This piece closes a pool robot's debris tray and carries its pump, handle and outer covers. Datum: robot's centre at floor level; x travel, y across, z up; mm.

- Tray: top edge z 77, ends x ±158, sides y ±146.
- Motor block: top face z 97, four 3.5 screws on radius 66 at 45 degrees. On that face stand eight screw bosses 7 across to z 101, on radius 65 at 22.5 degrees from x and every 45 on, ribs to z 104 within radius 63, and a seal boss 21 across to z 111.
- Jet duct: turns about z on a 40 journal, floor at z 127.
- Handle: 8 journals along y at z 125, carried at y ±82.4 and ±98.5. Pallets sweep 22 radius at y ±69 to ±77. Springs hook at y ±107, z 90.5.
- Covers: 3.5 screws from below, bosses ending at (±36, ±113, 128), (±121, 0, 108), (±64, ±54, 146).
- Wheels: 83 across, axle z 41.5, outward of y ±147.5.
- Four latch hooks: x ±58 to ±61, y ±159 to ±164, z 76.8, 20 N each.
- Sun, chlorine, bumps.
- 50,000 a year.

So many interfaces in one datum call for one moulding. ASA keeps its colour and toughness in the sun.

The skin is about 3 mm thick: a rim that reaches down over the tray as a bumper, and a deck at z 88. From the deck a 45 degree cone rises to z 120 over the motor block. On it stands the duct's collar, bored 40.6 mm for 0.3 mm of play a side. Two hollows in the cone let the pallets swing.

The cover screws run up through hollow towers, open below, so no screw shows outside and the walls stay even. Each tower ends in a 2.5 mm floor under its boss.

Two cheeks a side carry the lower halves of the handle's bearings. A web joins them and their roots are rounded, because a leaning handle pulls them sideways.

Arches of 44 mm radius clear the wheels by 2.5 mm. A ramp before each latch pad lifts the hook as the latch is pushed shut.

The part in CadQuery (millimetres):

```python
"""Central cover."""

import math
import cadquery as cq

DRAFT = 1.0
WALL = 3.0  # chassis, central cover, motor block
LARGE_PILOT, LARGE_CLEAR, LARGE_BOSS = 2.8, 3.8, 7.4  # for 3.5 thread-forming screws
COVE = 1.5
SMALL_COVE = 1
RING_POINTS, RING_PATCHES = 96, 12
AXLE_Z = 41.5
TRAY_Z0, TRAY_Z1, TRAY_DRAFT = 10, 77, 1.5
TRAY_SIDE, TRAY_NOSE = (147, 144, 4.6), (156, 220, 2.3)  # half length, half width and fullness at the floor
RIM_Z, DECK_Z, DECK_T, PLATFORM_Z = 47, 88, 2.7, 120
RIM_OUTSIDE = [(170.2, 165.8, 3.8, RIM_Z, 0), (169.5, 165, 3.8, 71, 56), (167.5, 163, 3.8, 75, 59), (158.5, 150.5, 4.2, 79.7, 63.7),
               (150, 145.5, 4.3, 79.7, 63.7), (147.5, 143.2, 4.3, 79.7, 0), (146, 142, 4.2, 79.7, 0), (140, 136, 3.9, DECK_Z, 0)]
RIM_INSIDE = [(167.3, 162.8, 3.8, RIM_Z, 0), (166.6, 162, 3.8, 70, 54.8), (165.5, 161, 3.8, 72.6, 56.5), (159.5, 150, 4.2, TRAY_Z1, 60.8),
              (153, 148.4, 4.3, TRAY_Z1, 60.8), (150, 146.1, 4.3, TRAY_Z1, 0), (144.5, 140.5, 4.2, TRAY_Z1, 0), (138.4, 134.4, 3.9, DECK_Z - DECK_T, 0)]
PLATFORM_R = 56
FENDER_R0, FENDER_R1, FENDER_Y, FENDER_Z, FENDER_NOTCH = 44, 52.5, 170, 51, 57
COVER_SCREWS = [(x, y, 128) for x in (-36, 36) for y in (-113, 113)] + [(x, 0, 108) for x in (-121, 121)]
DOME_SCREWS = [(x, y, 146) for x in (-64, 64) for y in (-54, 54)]
TOWER_FLOOR = 2.5
PIVOT_Z = 125
JOURNAL, SADDLE_Y, SADDLE_T = 8, (82.4, 98.5), 2.8
REST_PALLET = (22, -35, 4.5, [(15.5, -12)])
PALLET_Y0 = 69
PALLET_Y1 = 77
SPRING_Y = 107
ANCHOR_Z, ANCHOR_D, ANCHOR_LIP = 90.5, 2.4, 0.9  # the bar for the spring's lower hook: its middle, its width and the lip at its end
CATCH_X, CATCH_Y, CATCH_Z = (58.2, 61), 163.6, 76.8  # the pads that the hooks snap over
CATCH_RAMP = (166.7, 74.6)
DUCT_Z0 = 127
COLLAR_D = 40
COLLAR_PLAY = 0.3
POD_Z1 = 94
POD_SCREW_R, POD_SCREW_ANGLES, HANGER_Z = 66, (45, 135, 225, 315), 112
POD_SCREWS = [(POD_SCREW_R * math.cos(a), POD_SCREW_R * math.sin(a)) for a in map(math.radians, POD_SCREW_ANGLES)]


def tan(degrees):
    return math.tan(math.radians(degrees))


def post(x, y, root, tip, d, draft=0.6):
    """A round boss or core pin along z: d across at its tip, wider toward its root."""
    if not draft:
        return cq.Workplane("XY", origin=(x, y, root)).circle(d / 2).extrude(tip - root)
    height = abs(tip - root)
    cone = cq.Solid.makeCone(d / 2 + height * tan(draft), d / 2, height, cq.Vector(x, y, root), cq.Vector(0, 0, tip - root))
    return cq.Workplane(obj=cone)


def rib(x0, x1, y0, y1, root, tip, draft=0.6):
    """A wall or core blade along z: x0 to x1 by y0 to y1 at its tip, wider toward its root."""
    more = abs(tip - root) * tan(draft)
    length, width = abs(x1 - x0), abs(y1 - y0)
    return (
        cq.Workplane("XY", origin=((x0 + x1) / 2, (y0 + y1) / 2, root))
        .rect(length + 2 * more, width + 2 * more)
        .workplane(offset=tip - root)
        .rect(length, width)
        .loft(ruled=True)
    )


def across(points, y0, y1):
    """The outline of (x, z) points, drawn out from y0 to y1."""
    return cq.Workplane("XZ", origin=(0, y0, 0)).polyline(points).close().extrude(y0 - y1)


def footed(shape, z, r):
    """The shape with a cove where it rises from a face at z, on a pad that lies in that face's wall."""
    box = shape.val().BoundingBox()
    pad = rib(box.xmin - r - 0.5, box.xmax + r + 0.5, box.ymin - r - 0.5, box.ymax + r + 0.5, z - 1, z, 0)
    foot = cq.selectors.BoxSelector((box.xmin - 0.2, box.ymin - 0.2, z - 0.001), (box.xmax + 0.2, box.ymax + 0.2, z + 0.001))
    return shape.union(pad).edges(foot).fillet(r)


def both(*shapes):
    """Paired pieces repeat by half a turn."""
    pairs = cq.Workplane("XY")
    for shape in shapes:
        pairs.add(shape).add(shape.rotate((0, 0, 0), (0, 0, 1), 180))
    return pairs


def ring(a, b, n, z, arch=0):
    """Points round a rounded square; arch lifts it over the wheels."""
    points = []
    for k in range(RING_POINTS):
        t = 2 * math.pi * k / RING_POINTS
        t += 0.2 * math.sin(2 * t)
        r = (abs(math.cos(t)) ** n + abs(math.sin(t)) ** n) ** (-1 / n)
        x, y, high = a * r * math.cos(t), b * r * math.sin(t), z
        if arch:
            over, blend = AXLE_Z + math.sqrt(max(arch ** 2 - x ** 2, 0)), 10
            high = max(high, over) + max(blend - abs(high - over), 0) ** 2 / (4 * blend)
        points.append(cq.Vector(x, y, high))
    return points


def between(first, second, share):
    return [p + (q - p) * share for p, q in zip(first, second)]


def straight(rings):
    return [list(pair) for pair in zip(rings, rings[1:])]


def softened(rings, size):
    """Straight runs from ring to ring, with each crease rounded over size."""
    runs, start = [], rings[0]
    for before, crease, after in zip(rings, rings[1:], rings[2:]):
        back, on = ([q + (p - q).normalized() * size for p, q in zip(other, crease)] for other in (before, after))
        runs += [[start, back], [back, between(between(back, on, 0.5), crease, 0.5), on]]
        start = on
    return runs + [[start, rings[-1]]]


def patches(points):
    """The smooth line through a ring's points, in equal parts."""
    count, step = len(points), len(points) // RING_PATCHES

    def at(k):
        return points[k % count]

    def heading(k):
        return ((at(k + 1) - at(k - 1)) * 8 - at(k + 2) + at(k - 2)) * (1 / 12)

    return [
        cq.Edge.makeSpline([at(k + i) for i in range(step + 1)], tangents=[heading(k), heading(k + step)],
                           parameters=list(range(step + 1)), scale=False)
        for k in range(step // 2, count, step)
    ]


def sheets(runs):
    faces = []
    for run in runs:
        band = cq.Solid.makeLoft([cq.Wire.assembleEdges(patches(points)) for points in run], len(run) == 2)
        faces += [face for face in band.Faces() if len(face.Edges()) < RING_PATCHES]  # without the lids
    return faces


def skin(runs):
    """The solid inside runs of rings; flat lids shut the ends."""
    lids = [cq.Face.makeFromWires(cq.Wire.assembleEdges(patches(end))) for end in (runs[0][0], runs[-1][-1])]
    return cq.Solid.makeSolid(cq.Shell.makeShell(sheets(runs) + lids))


def half_width(row, at, along_x=True):
    """How far the outline (a, b, n) reaches along x where y = at, or along y where x = at."""
    a, b, n = row[:3] if along_x else (row[1], row[0], row[2])
    return a * (1 - abs(at / b) ** n) ** (1 / n)


def tower(x, y, top, depth):
    """A hollow post; its screw goes in from below."""
    return post(x, y, DECK_Z - 1 - depth, top - depth * TOWER_FLOOR / WALL, 11.6 - 1.4 * depth, 0.8)


def fender(depth):
    """The lip round the near wheel, or with a depth the room in it."""
    r, back = FENDER_R1 - depth, FENDER_Y - (14 if depth else 6.5)
    barrel = cq.Workplane("XZ", origin=(0, -back, AXLE_Z)).circle(r).extrude(16)
    return barrel.intersect(rib(-70, 70, -FENDER_Y + depth + 0.6, -150, FENDER_Z - 3 * depth, AXLE_Z + FENDER_R1 + 1, DRAFT))


def onto_deck(rings, size):
    """Runs from ring to ring that round each crease, and the last one onto the level deck."""
    return softened([*rings, [cq.Vector(0, 0, p.z) for p in rings[-1]]], size)[:-1]


def platform(depth):
    """The cone that carries the motor block and the duct; two hollows clear the pallets."""
    hollow = rib(-20 - depth, 20 + depth, -2 * PALLET_Y1, -PALLET_Y0 + 1.5 + depth, PLATFORM_Z + 1, PIVOT_Z - REST_PALLET[0] - 1.5 - depth, DRAFT)
    cone = post(0, 0, DECK_Z - 1 - depth, PLATFORM_Z - depth, 2 * (PLATFORM_R - 0.4 * depth), 45)
    return cone.edges(">Z").fillet(2 * COVE + WALL - depth).cut(both(hollow))


def rim_rings(rows):
    return [ring(*row) for row in rows]


def wheel_opening():
    arch = cq.Workplane("XZ", origin=(0, -155, AXLE_Z)).circle(FENDER_R0).extrude(90)
    return arch.union(rib(-FENDER_NOTCH, FENDER_NOTCH, -245, -155, 20, FENDER_Z, 3))


def anchor_window():
    """The mould forms the underside of a spring's anchor through this, and it is no larger than that asks."""
    return rib(-ANCHOR_D / 2 - 0.2, ANCHOR_D / 2 + 0.2, -SPRING_Y - 2.4, -SPRING_Y + 1, DECK_Z - WALL - 1, ANCHOR_Z + 0.3, 2)


def spring_anchor():
    """A bar with a round underside and a lip at its end."""
    r, root, end = ANCHOR_D / 2, SPRING_Y - 2, SPRING_Y + 2.2
    bar = cq.Workplane("XZ", origin=(0, -root, ANCHOR_Z)).circle(r).extrude(end - root)
    lip = cq.Workplane("XZ", origin=(0, 1.4 - end, ANCHOR_Z - ANCHOR_LIP)).circle(r).extrude(1.4)
    return cq.Workplane("XY").add(bar).add(lip).add(rib(-r, r, -end, 1.4 - end, ANCHOR_Z, ANCHOR_Z - ANCHOR_LIP, 0))


def saddle():
    """Two cheeks that carry the handle's journal on the near side (-y), and the web between them; they take the handle's load, so their roots are coved."""
    inner, outer = (rib(-11, 11, -y - SADDLE_T / 2, -y + SADDLE_T / 2, DECK_Z - 1, PIVOT_Z) for y in SADDLE_Y)
    web = rib(-1, 1, -SADDLE_Y[1], -SADDLE_Y[0], DECK_Z - 1, PIVOT_Z - 9)
    frame = inner.union(web).union(outer)
    frame = frame.edges().filter(lambda e: abs(e.Center().x) < 2 and e.BoundingBox().zlen > 9).fillet(SMALL_COVE)
    return footed(frame, DECK_Z, COVE)


def catch_pad(way):
    """A rib up the rim, with a ramp that lifts the latch's hook onto the pad."""
    y, z = CATCH_RAMP
    outline = [(y + (z - RIM_Z) * tan(0.6), RIM_Z), (y, z), (CATCH_Y, CATCH_Z), (CATCH_Y - 4.6, CATCH_Z), (CATCH_Y - 4.6, CATCH_Z - 2), (CATCH_Y - 1.6, CATCH_Z - 4), (CATCH_Y, RIM_Z)]
    pad = across(outline, way * 50, way * 70).intersect(rib(100, 200, way * CATCH_X[0], way * CATCH_X[1], RIM_Z, CATCH_Z))
    return pad.rotate((0, 0, 0), (0, 0, 1), 90)


def journal_bore():
    return cq.Workplane("XZ", origin=(0, 3 - SADDLE_Y[0], PIVOT_Z)).circle((JOURNAL + 0.3) / 2).extrude(SADDLE_Y[1] - SADDLE_Y[0] + 6)


def tray_guides():
    """Ribs in the rim that lead the tray to its place."""
    low, grow, guides = RIM_Z + 13, (TRAY_Z1 - TRAY_Z0) * tan(TRAY_DRAFT) + 0.3, []
    mid = [[(p + q) / 2 for p, q in zip(*rows)] for rows in zip(RIM_OUTSIDE[1:4], RIM_INSIDE[1:4])]
    for (a, b, n), at, along_x in ((TRAY_NOSE, 50, True), (TRAY_SIDE, 90, False)):
        near = half_width((a + grow, b + grow, n), at - 1, along_x)
        wall = [(half_width(row, at, along_x), row[3]) for row in mid]
        outline = [(near + 1.5, low), (wall[0][0], low), *wall[:2], (near, TRAY_Z1 + 0.8), (near, low + 9)]
        for y in (-at, at):
            guide = across(outline, y - 2, y + 2).intersect(rib(100, 200, y - 0.8, y + 0.8, TRAY_Z1 + 2, low - 1, DRAFT))
            guides.append(guide if along_x else guide.rotate((0, 0, 0), (0, 0, 1), 90))
    return both(*guides)


def make_central_cover():
    lid_top, bore = POD_Z1 + WALL, COLLAR_D / 2 + COLLAR_PLAY
    outside, inside, towers = rim_rings(RIM_OUTSIDE), rim_rings(RIM_INSIDE), COVER_SCREWS + DOME_SCREWS
    under = [run[::-1] for run in onto_deck(inside[-2:], COVE)[::-1]]
    runs = under + straight([*inside[-2::-1], outside[0]]) + softened(outside[:4], 1.2) + straight(outside[3:6]) + onto_deck(outside[5:], 0.8)
    cover = cq.Workplane(obj=skin(runs)).clean()

    # Platform with the duct's bearing collar, towers, and the saddles of the handle's journals
    cover = cover.union(platform(0)).union(post(0, 0, PLATFORM_Z - 1, DUCT_Z0 - 0.05, COLLAR_D + 5.5, DRAFT))
    for z, r in ((DECK_Z, 2 * COVE), (PLATFORM_Z, COVE)):
        circles = cover.edges("%CIRCLE").filter(lambda e: abs(e.Center().z - z) < 0.001)
        cover = circles.sort(lambda e: e.Length())[0].fillet(r)
    posts = both(saddle(), rib(-1.5, 1.5, -SPRING_Y + 1.2, -SADDLE_Y[1], DECK_Z - 1, ANCHOR_Z + 2, DRAFT))
    for x, y, z in COVER_SCREWS:
        posts.add(footed(tower(x, y, z, 0), DECK_Z, COVE))
    for x, y, z in DOME_SCREWS:
        posts.add(tower(x, y, z, 0))
    for x, y in POD_SCREWS:
        posts.add(post(x, y, lid_top, HANGER_Z, LARGE_BOSS))
    cover = cover.union(posts)

    # Lips round the wheels, pads that the latches snap over, and guides for the tray
    cover = cover.union(both(fender(0), catch_pad(-1), catch_pad(1)).add(tray_guides()))

    hangers, hollows = cq.Workplane("XY"), cq.Workplane("XY")
    for x, y in POD_SCREWS:
        hangers.add(post(x, y, PLATFORM_Z, lid_top, LARGE_BOSS))
    for x, y, z in towers:
        hollows.add(tower(x, y, z, WALL))
    cover = cover.cut(platform(WALL).cut(hangers).union(hollows))
    cover = cover.cut(both(fender(2.5).union(wheel_opening()), anchor_window()))
    cover = cover.union(both(spring_anchor()))

    collar = [(0, PLATFORM_Z - 4), (bore + 2, PLATFORM_Z - 4), (bore, PLATFORM_Z - 2), (bore + 0.08, DUCT_Z0 - 0.5), (bore + 0.6, DUCT_Z0), (0, DUCT_Z0)]
    holes = both(journal_bore()).add(cq.Workplane("XZ").polyline(collar).close().revolve(360, (0, 0), (0, 1)))
    for x, y in POD_SCREWS:
        holes.add(post(x, y, lid_top, lid_top + 12, LARGE_PILOT - 0.2))
    for x, y, z in towers:
        holes.add(post(x, y, z + 1, z - TOWER_FLOOR - 1, LARGE_CLEAR, 0))
    return cover.cut(holes)


result = make_central_cover()
```
